This pinion drives the output gear of a strong steering servo, and at stall it carries the highest tooth load in the train: 1.83 N m, or 416 N at the pitch circle.

It runs greased on a fixed hardened pin, 3 m6, at up to 230 rpm. Measure z up the pin from the shim that it rests on, in mm. The output gear stands 15.6 away: 28 teeth, module 0.8, 20°, shifted in by 0.35 module, face from z 0.05 to 4.65. It can float up by 0.15. The required ratio is 28 to 11. A separate steel wheel, 2.7 thick and 20.6 across, must be fixed to the pinion above the output gear and drive it. A brass thrust face, 7 across, lies at z 7.95, and the cover's boss round it, 9.6 across, at z 8.15; leave some end play. Make it for 3,000 servos a year, one in each.

Eleven teeth would be undercut, so they are shifted out by 0.35 module, which also matches the gear. Root stress is about 416 / (4.6 × 0.8) × 2.75 = 310 MPa, a job for case-hardened 16MnCr5.

The wheel can't be one piece with the pinion, because the hob would hit it. So the teeth are hobbed over the full 7.8 mm. On the last 2.8 mm they are turned down from 10.96 to 9.5 mm. This stub is the spline that the wheel is pressed on, and the full teeth form its shoulder. The toothed length below is 5 mm, which covers the output gear's face and keeps the wheel 0.2 mm above it even when it floats up.

The bore is ground after hardening to 3.025 mm. Pressing the wheel on closes it by about 0.01 mm under the stub, and it must still turn on the pin there. End play is 0.15 mm.

CAD program (CadQuery, mm):

```python
"""Third pinion, drawn upside down: the stub's end is z = 0, and the end that rests on the shim is z = 7.8."""

import math
import cadquery as cq

LEAD_IN = 0.3
PRESSURE_ANGLE, BACKLASH = 20, 0.015  # mm off each gear; with the play on the pins, 0.5 degrees at the output
THIRD_PINION = (0.8, 11, 0.35)  # module, teeth, shift
face, stub, stub_d, closure = 5, 2.8, 9.5, 0.01  # its wheel is captive between shoulder and cover
PIN_D = 3
PIN_PLAY = 0.015


def tip_d(gear):
    module, teeth, shift = gear
    return module * (teeth + 2 + 2 * shift)


def root_d(gear):
    module, teeth, shift = gear
    return module * (teeth - 2.5 + 2 * shift)


def polar(radius, angle):
    return radius * math.cos(angle), radius * math.sin(angle)


def section(points):
    """A half section through (diameter, height) points, to be revolved about Z."""
    return cq.Workplane("XZ").polyline([(d / 2, z) for d, z in points]).close()


def half_tooth(gear, radius):
    """Half the angle that an involute tooth takes up at that radius."""
    module, teeth, shift = gear
    pressure = math.radians(PRESSURE_ANGLE)
    base = module * teeth / 2 * math.cos(pressure)
    here = math.acos(min(base / radius, 1))
    thickness = math.pi / 2 + 2 * shift * math.tan(pressure) - BACKLASH / module
    return thickness / teeth + (math.tan(pressure) - pressure) - (math.tan(here) - here)


def gear_outline(gear):
    """Involute teeth with round roots, the first one on +X."""
    module, teeth, _ = gear
    tip, root, pitch = tip_d(gear) / 2, root_d(gear) / 2, 2 * math.pi / teeth
    foot = root + module / 5
    radii = [foot + (tip - foot) * k / 4 for k in range(5)]
    outline = cq.Workplane("XY").moveTo(*polar(foot, -half_tooth(gear, foot)))
    for at in (k * pitch for k in range(teeth)):
        rising = [polar(r, at - half_tooth(gear, r)) for r in radii]
        falling = [polar(r, at + half_tooth(gear, r)) for r in reversed(radii)]
        outline = (
            outline.spline(rising[1:], includeCurrent=True)
            .threePointArc(polar(tip, at), falling[0])
            .spline(falling[1:], includeCurrent=True)
            .threePointArc(polar(root, at + pitch / 2), polar(foot, at + pitch - half_tooth(gear, foot)))
        )
    return outline.close()


top, bore = stub + face, PIN_D + PIN_PLAY + closure
around_stub = section(
    [(stub_d - 2 * LEAD_IN, 0), (stub_d, LEAD_IN), (stub_d, stub), (2 * stub_d, stub), (2 * stub_d, 0)]
).revolve(360, (0, 0, 0), (0, 1, 0))

result = (
    gear_outline(THIRD_PINION)
    .extrude(top)
    .cut(around_stub)
    .cut(cq.Workplane("XY").circle(bore / 2).extrude(top))
    .edges("%CIRCLE")
    .filter(lambda e: abs(2 * e.radius() - bore) < 1e-4)
    .chamfer(LEAD_IN)
)
```
